A drone's motor controller needs a seat in its cooling duct, between two bulkheads 207 mm apart.

Positions count aft from the front bulkhead's rear face, and sideways from the midplane.
- Front bulkhead, 3 mm thick: two slots, 14.2 × 4.2 mm, at ±28.
- Rear bulkhead, 4 mm thick: one slot, 26.2 × 4.2 mm, in the middle, at the same height.
- Both bulkheads are still loose: they are pushed onto the seat from front and rear and glued, before all of it goes into the body.
- Controller: 52 mm wide, 90 long, 150 g, its middle at 87. Its two lugs take M4 screws at ±32.
- The screws are driven from above. Their nuts have 16 mm round bases and must stay put, as nobody can reach below later.
- Three 4 mm motor leads, 10 mm apart, turn down at 169.
- Landing shock: 24 g, so 35 N from the controller.
- Damp air flows past at up to 45 °C.
- Yearly need: 60.

The bulkhead slots call for a flat deck that plugs in at both ends. I cut it by laser from 4 mm plywood, which fits them with 0.2 mm of play, and varnish it. Two tabs in front and one behind set it without a jig.

It is 90 mm wide. At each screw that leaves 5 mm of wood outside the nut's 16 mm base, which is bonded underneath. A 40 mm hole under the controller stops 4 mm short of those bases.

The leads drop through a window 40 mm wide and 44 long. It starts 15 mm behind the controller, so they have room to turn. Its corners have a 2 mm radius.

The weakest section runs through the screw holes and the large hole, with 41 mm of wood left. With 35 N at mid-span, 35 × 207 / 4 = 1,810 N mm over 109 mm³ gives 17 MPa. Three-ply birch of 4 mm carries about 66 MPa along its face grain, but only about 11 across it, so the face grain must run from bulkhead to bulkhead.

CAD program (CadQuery, mm):

```python
"""Controller tray. Its origin is on the midplane, at the front bulkhead's rear face and the tray's underside, with y aft; the y values of bulkheads, holes and window below count from the drone's nose, 1623 mm further forward."""

import cadquery as cq

PLY = 4
THIN_PLY = 3
M4_CLEAR = 4.5

DUCT_FRAME_Y = 1620
FIN_FRAME_Y = 1830
TAB_X, FRONT_TAB, REAR_TAB = 28, 14, 26  # two tabs in front, one behind
CONTROLLER_Y = 1710
CONTROLLER_SCREWS = 64
PHASE_HOLE_Y = 1792

front_back = DUCT_FRAME_Y + THIN_PLY
width = 90
window = (40, 44)

nose = cq.Workplane("XY", origin=(0, -front_back, 0))

deck = cq.Workplane("XY").box(width, FIN_FRAME_Y - front_back, PLY, centered=(True, False, False))

front_tabs = (
    nose.pushPoints([(TAB_X, DUCT_FRAME_Y + THIN_PLY / 2), (-TAB_X, DUCT_FRAME_Y + THIN_PLY / 2)])
    .rect(FRONT_TAB, THIN_PLY)
    .extrude(PLY)
)
rear_tab = nose.center(0, FIN_FRAME_Y + PLY / 2).rect(REAR_TAB, PLY).extrude(PLY)

controller_holes = (
    nose.pushPoints([(CONTROLLER_SCREWS / 2, CONTROLLER_Y), (-CONTROLLER_SCREWS / 2, CONTROLLER_Y)])
    .circle(M4_CLEAR / 2)
    .extrude(PLY)
)
controller_opening = nose.center(0, CONTROLLER_Y).circle(40 / 2).extrude(PLY)
phase_window = (
    nose.center(0, PHASE_HOLE_Y)
    .rect(*window)
    .extrude(PLY)
    .edges("|Z")
    .fillet(min(window) / 20)
)

result = (
    deck.union(front_tabs)
    .union(rear_tab)
    .cut(controller_holes)
    .cut(controller_opening)
    .cut(phase_window)
)
```
